- Job: raise and lower a microscope's condenser, about 0.25 kg, centred on the optical axis.
- Datum, mm: x back from that axis, y left, z up from the bench.
- Runs in a vertical 60 degree dovetail groove: 20.1 wide at the bracket's face x 51, before its edges are relieved, floor at x 56.3. Travel 12 down, 0.8 up.
- Rack, 8 wide: back on x 56, M2 at z 116.5 and 138; 25 N when forced.
- Condenser ring: on top at z 153.5, M3 at (43, -16) and (43, 2).
- Upper stop: a 68 mm M4 rod at (43, 16), set from below, then locked.
- Lower stop: an M4 screw from the front at y -19.5, z 132, its tip in a groove in the bracket's face.
- The condenser's body takes up 32 mm of radius.
- Wiped with ethanol. 3,000 a year.

A dovetail that runs the full height suits an extrusion: 6063-T6, cut to 49.5 mm, with ways and ends milled and then hard anodised, because it slides on aluminium.

The body is 48 mm wide and starts at x 36, clear of the condenser. Its tongue is 20 mm wide at the neck and 25.2 at the back, where the rack is screwed on. Play of 0.05 mm over this length shifts the condenser by about 0.05 mm, which does no harm to lighting.

The stop rod's hole is 4.5 mm wide from the top and threaded only in the lowest 10 mm, so the long rod turns easily. A side hole at z 109 takes an M3 locking screw that bears on it. The lower stop's M4 thread goes right through from the front, so its screw can reach into the bracket's groove.

The model, in CadQuery:

```python
"""Condenser slide."""

from math import radians, tan
import cadquery as cq

SIDES = (1, -1)
COARSE = {2: 0.4, 2.5: 0.45, 3: 0.5, 4: 0.7, 5: 0.8, 6: 1}  # ISO metric pitches
CLEAR = {2: 2.4, 2.5: 2.9, 3: 3.4, 4: 4.5, 5: 5.5}
PLAY = 0.05
FLANK = tan(radians(30))


def tapped(at, along, m, depth):
    """A blind M thread that ends in the drill's point."""
    core, deep = m - COARSE[m], depth + 2 * COARSE[m]
    tool = (
        cq.Workplane("XZ")
        .polyline([(0, -1), (m / 2, -1), (m / 2, depth), (core / 2, depth), (core / 2, deep), (0, deep + 0.3 * core)])
        .close()
        .revolve(360, (0, 0, 0), (0, 1, 0))
    )
    return tool.val().moved(cq.Plane(origin=at, normal=along).location)


ROD_AT = (43, 16)
BRACKET_X = 51
LIFT_Z = 121
LIFT_NECK = 10
RING_Z = 153.5
CARRIER_X, CARRIER_Y, CARRIER_Z, CARRIER_BACK, CARRIER_CHAMFER = 36, 24, 104, 56, 3
CARRIER_TIP = (CARRIER_BACK - 0.5, LIFT_NECK + (CARRIER_BACK - 0.5 - BRACKET_X) * FLANK)
CARRIER_HALF = [
    (CARRIER_X, CARRIER_Y),
    (BRACKET_X - PLAY, CARRIER_Y),
    (BRACKET_X - PLAY, LIFT_NECK - PLAY * FLANK),
    CARRIER_TIP,
    (CARRIER_BACK, CARRIER_TIP[1]),
]

slide = (
    cq.Workplane("XY", origin=(0, 0, CARRIER_Z))
    .polyline(CARRIER_HALF + [(x, -y) for x, y in reversed(CARRIER_HALF)])
    .close()
    .extrude(RING_Z - CARRIER_Z)
    .edges("|Z and <X")
    .fillet(3)
)
for s in SIDES:
    slide = slide.cut(
        cq.Workplane("YZ", origin=(CARRIER_X, 0, 0))
        .polyline([
            (s * (CARRIER_Y - CARRIER_CHAMFER), CARRIER_Z),
            (s * CARRIER_Y, CARRIER_Z),
            (s * CARRIER_Y, CARRIER_Z + CARRIER_CHAMFER),
        ])
        .close()
        .extrude(CARRIER_BACK - CARRIER_X)
    )

# limit screw
slide = slide.cut(
    cq.Workplane("YZ", origin=(CARRIER_X, -19.5, 132)).circle(4 / 2).extrude(BRACKET_X - PLAY - CARRIER_X)
)

# rod, its thread and its lock screw
slide = (
    slide
    .cut(cq.Workplane("XY", origin=(*ROD_AT, RING_Z)).circle(CLEAR[4] / 2).extrude(-(RING_Z - CARRIER_Z - 10)))
    .cut(cq.Workplane("XY", origin=(*ROD_AT, CARRIER_Z)).circle(4 / 2).extrude(10))
    .cut(
        cq.Workplane("XZ", origin=(ROD_AT[0], CARRIER_Y, CARRIER_Z + 5))
        .circle(3 / 2)
        .extrude(CARRIER_Y - ROD_AT[1] - 1)
    )
)

# ring screws
for y in (-16, 2):
    slide = slide.cut(tapped((43, y, RING_Z), (0, 0, -1), 3, 8))

# lift rack screws
for z in (-4.5, 17):
    slide = slide.cut(tapped((CARRIER_BACK, 0, LIFT_Z + z), (-1, 0, 0), 2, 6))

result = slide
```
